A webcam's closed base needs one chassis inside its moulded shell. Heights are above the desk; positions (x, y) are from the pan axis, y to the rear.

- Shell: four boss faces at height 14.2, at (±16.8, ±16.1), for 1.7 mm screws from below. Inner walls lie 22 mm from the axis at the sides, 21 at the rear.
- Pan motor, from above: face at 14.2, pilot 11.4 across and 1.3 long, three M1.6 threads on radius 7.4 at 105°, 225° and 345°. Its lead passes down near (-17, 0).
- Main board: top at 10.9, M1.6 screws at (±14, -12.6) and (±12.5, 14.5).
- Bottom cover: M1.6 screws at 7.9, (±19.2, ±9).
- Microphone spring: seat at 15.2, (0, -10.9), M1.6, with a 1.35 mm hole at (3, -10.9) for a locating peg. Its finger bends down ahead of y = -16.6 onto the microphone board, whose rear face stands at y = -18.6, 12.9 mm to each side and up to 15.0.
- Processor: 1.2 W, top at 11.8, (0, -9.7), under a soft 1.3 mm pad; its heat goes to the shell's walls.
- Turntable lug: 3.2 across, radius 17, at +x when centred, ending at 16.3; stop it at ±150°.
- Load: 30 N down, 24 mm off the axis.
- 200,000 a year.

Screw faces at four heights, a heat path and two stops call for one piece with features on both sides. At 200,000 a year that is a die casting, and aluminium A380 also carries the heat.

The plate is 1.4 mm thick with its top at 14.2, where motor and shell bosses meet it. Its underside at 12.8 then squeezes the processor's pad from 1.3 to 1.0 mm. Eight posts, 3.6 mm across at the tip, reach down to the board and the cover. Their 3° draft lets them leave the die.

Three upright fins, 18 mm long and 4.2 high, stand less than 1 mm from the side and rear walls, so a thin layer of gap filler passes the heat on. Two 2.6 mm posts rise to 17.8 and overlap the turntable's lug by 1.5 mm.

The motor's pilot drops into an 11.5 mm bore with a chamfered mouth. A window on the left passes the motor's lead. Screw holes are drilled and tapped after casting.

The model, in build123d:

```python
"""Adapter plate. Die-cast chassis and heat spreader: it carries the pan motor, the boards and the bottom cover"""

import math
from build123d import *

ADD = Mode.ADD
CUT = Mode.SUBTRACT
FAR = 40  # beyond every piece
DRAFT = 1.0
THREAD_D = 1.6
TAP_DRILL = 1.25
TAP_ROOM = 1.1
CLEAR_D = 1.8
LARGE_CLEAR = 2.0
BASE = (24.2, 23.15, 90, 13)  # at the rim: half width, half depth, radius of the sides, radius of the corners
CORNER_AT = [(i * 16.8, j * 16.1) for i in (-1, 1) for j in (-1, 1)]  # bosses for the adapter plate
SEAT_SCREW_R = 7.4
SEAT_CLOCK = 60
PILOT_D = 11.4
MOTOR_H = 10
MOUNT_T, LEAD_IN = 1.4, 0.3  # the wall that the pan motor is screwed to, and the chamfer at its bore's mouth
PAN_FACE = 24.2
PAN_RANGE = 150
STOP_R = 17
LUG_D = 3.2
STOP_D = 2.6
STOP_TOP = 17.8
PLATE_TOP = PAN_FACE - MOTOR_H
PLATE_Z = PLATE_TOP - MOUNT_T
PLATE_INSET, PLATE_FRONT, PLATE_EAR, PLATE_POST, CAST_DRAFT = 2.25, -16.6, (13.6, -18.2), 3.6, 3.0
PLATE_WINDOW = (-19.4, -14.2, -3.9, 3)  # for the pan motor's lead
FIN_T, FIN_HALF, FIN_TOP, FIN_INSET = 1.1, 9, 18.4, 3.0
FINS = [Rot(0, 0, turn) * Pos(wall, 0, 0) for turn, wall in ((0, BASE[0]), (90, BASE[1]), (180, BASE[0]))]  # from the middle of each wall
BOARD_Z = 9.9
BOARD_T = 1.0
BOARD_TOP = BOARD_Z + BOARD_T
STACK_AT, REAR_AT = [(-14, -12.6), (14, -12.6)], [(-12.5, 14.5), (12.5, 14.5)]
SPRING_AT = (0, -10.9)
SPRING_PEG_X = 3.0
SPRING_PEG_D = 1.2
SPRING_Z = 15.2
SPRING_HALF = 4.6
COVER_POST_Z = 7.9
COVER_AT = [(i * 19.2, j * 9) for i in (-1, 1) for j in (-1, 1)]
PAN_TAIL = 165  # where the pan motor's socket points


def tan(degrees):
    return math.tan(math.radians(degrees))


def polar(r, degrees):
    return r * math.cos(math.radians(degrees)), r * math.sin(math.radians(degrees))


def bolt_circle(r, start=0):
    return [polar(r, start + 120 * k) for k in range(3)]


def pillow_arcs(size, inset=0.0):
    """A square with bowed sides and round corners, as eight tangent arcs of three points."""
    a, b, side, corner = (v - inset for v in size)
    c1, c2 = Vector(a - side, 0), Vector(0, b - side)
    along = (c2 - c1).normalized()
    centre = (c1 + c2) / 2 + Vector(-along.Y, along.X) * math.sqrt((side - corner) ** 2 - (c2 - c1).length ** 2 / 4)
    s, t = (centre + (centre - c).normalized() * corner for c in (c1, c2))
    k = centre + ((s + t) / 2 - centre).normalized() * corner
    half = [(Vector(s.X, -s.Y), Vector(a, 0), s), (s, k, t), (t, Vector(0, b), Vector(-t.X, t.Y)), [Vector(-p.X, p.Y) for p in (t, k, s)]]
    return half + [[-p for p in arc] for arc in half]


def pillow(size, inset=0.0, z=0.0):
    return Pos(0, 0, z) * Face(Wire([Edge.make_three_point_arc(*arc) for arc in pillow_arcs(size, inset)]))


def polygon(points, plane=Plane.XY):
    """A face through (u, v) or (u, v, corner radius)."""
    face = Face(Wire.make_polygon([p[:2] for p in points]))
    for p in points:
        if len(p) == 3:
            face = face.fillet_2d(p[2], [min(face.vertices(), key=lambda v: math.dist((v.X, v.Y), p[:2]))])
    return plane * face


def oblong(x0, x1, y0, y1, r=0.0, plane=Plane.XY):
    return polygon([(x, y, r) if r else (x, y) for x, y in ((x0, y0), (x1, y0), (x1, y1), (x0, y1))], plane)


def pegs(points, d, root, tip, draft=0.0, mode=ADD, plane=Plane.XY):
    """Round bosses or holes from root to tip along the plane's normal: d across at the tip, wider at the root by the draft."""
    wide = d / 2 + abs(tip - root) * tan(draft)
    for x, y in points:
        at = Plane(plane.from_local_coords((x, y, root)), plane.x_dir, plane.z_dir * math.copysign(1, tip - root))
        add(Solid.make_cone(wide, d / 2, abs(tip - root), at) if draft else Solid.make_cylinder(d / 2, abs(tip - root), at), mode=mode)


def holes(points, d, z0, z1, plane=Plane.XY):
    pegs(points, d, z0, z1, mode=CUT, plane=plane)


def rib(x0, x1, y0, y1, root, tip, r=0.0, draft=DRAFT, mode=ADD, plane=Plane.XY):
    """A drafted rib or pocket, with the given sizes at its tip."""
    g = abs(tip - root) * tan(draft)
    loft([oblong(x0 - g, x1 + g, y0 - g, y1 + g, r and r + g, plane.offset(root)), oblong(x0, x1, y0, y1, r, plane.offset(tip))], ruled=True, mode=mode)


def slab(size, inset, z0, z1, draft=0.0, mode=ADD):
    """A pillow from z0 to z1 that narrows by the draft."""
    if draft:
        loft([pillow(size, inset, z0), pillow(size, inset + abs(z1 - z0) * tan(draft), z1)], ruled=True, mode=mode)
    else:
        extrude(pillow(size, inset, z0), z1 - z0, dir=(0, 0, 1), mode=mode)


def stop_posts():
    """The two posts that the turntable's lug meets at the ends of the pan."""
    apart = 2 * math.degrees(math.asin((STOP_D + LUG_D + 0.15) / 4 / STOP_R))
    return [polar(STOP_R, side * (PAN_RANGE + apart)) for side in (-1, 1)]


def pan_seat_screws():
    return bolt_circle(SEAT_SCREW_R, PAN_TAIL - SEAT_CLOCK)


def fin(plane=Plane.XY, mode=ADD):
    rib(-FIN_INSET - FIN_T, -FIN_INSET, -FIN_HALF, FIN_HALF, PLATE_TOP, FIN_TOP, 0.5, CAST_DRAFT, mode, plane)


def plate_taps():
    """The adapter plate's M1.6 holes: places, mouth, far end of the thread."""
    return [(COVER_AT, COVER_POST_Z, COVER_POST_Z + 4), (STACK_AT + REAR_AT, BOARD_TOP, PLATE_TOP), ([SPRING_AT], SPRING_Z, PLATE_Z)]


def plate_holes():
    """The adapter plate's plain holes: places, diameter."""
    return [(pan_seat_screws(), CLEAR_D), (CORNER_AT, LARGE_CLEAR)]


drilled = True

x, y = SPRING_AT
with BuildPart() as plate:
    slab(BASE, PLATE_INSET, PLATE_Z, PLATE_TOP)
    front = [(-FAR, -FAR), (FAR, -FAR), (FAR, PLATE_EAR[1]), (PLATE_EAR[0] + 1, PLATE_EAR[1], 1), (PLATE_EAR[0], PLATE_FRONT, 0.8)]
    extrude(polygon(front + [(-p[0], *p[1:]) for p in front[:1:-1]]), FAR, dir=(0, 0, 1), mode=CUT)
    pegs(COVER_AT, PLATE_POST, PLATE_Z, COVER_POST_Z, CAST_DRAFT)
    pegs(STACK_AT + REAR_AT, PLATE_POST, PLATE_Z, BOARD_TOP, CAST_DRAFT)
    pegs(stop_posts(), STOP_D, PLATE_TOP, STOP_TOP, CAST_DRAFT)
    rib(x - SPRING_HALF, x + SPRING_HALF, y - 1.7, y + 1.7, PLATE_TOP, SPRING_Z, 1.2, CAST_DRAFT)
    pegs([(x + SPRING_PEG_X, y)], SPRING_PEG_D, SPRING_Z, SPRING_Z + 0.6, CAST_DRAFT)
    for at in FINS:  # fins that hand the heat to the shell's walls, through gap filler
        fin(Plane(at))
    extrude(oblong(*PLATE_WINDOW, 1.2), FAR, dir=(0, 0, 1), mode=CUT)
    pegs([(0, 0)], PILOT_D + 0.1, PLATE_TOP, PLATE_Z, CAST_DRAFT, CUT)
    pegs([(0, 0)], PILOT_D + 0.1, PLATE_TOP, PLATE_TOP - LEAD_IN, 45, CUT)
    if drilled:
        for points, d in plate_holes():
            holes(points, d, PLATE_Z, PLATE_TOP)
        for points, mouth, end in plate_taps():
            holes(points, THREAD_D, mouth, end)
        holes(COVER_AT, TAP_DRILL, COVER_POST_Z, COVER_POST_Z + 4 + TAP_ROOM)

result = plate.part
```
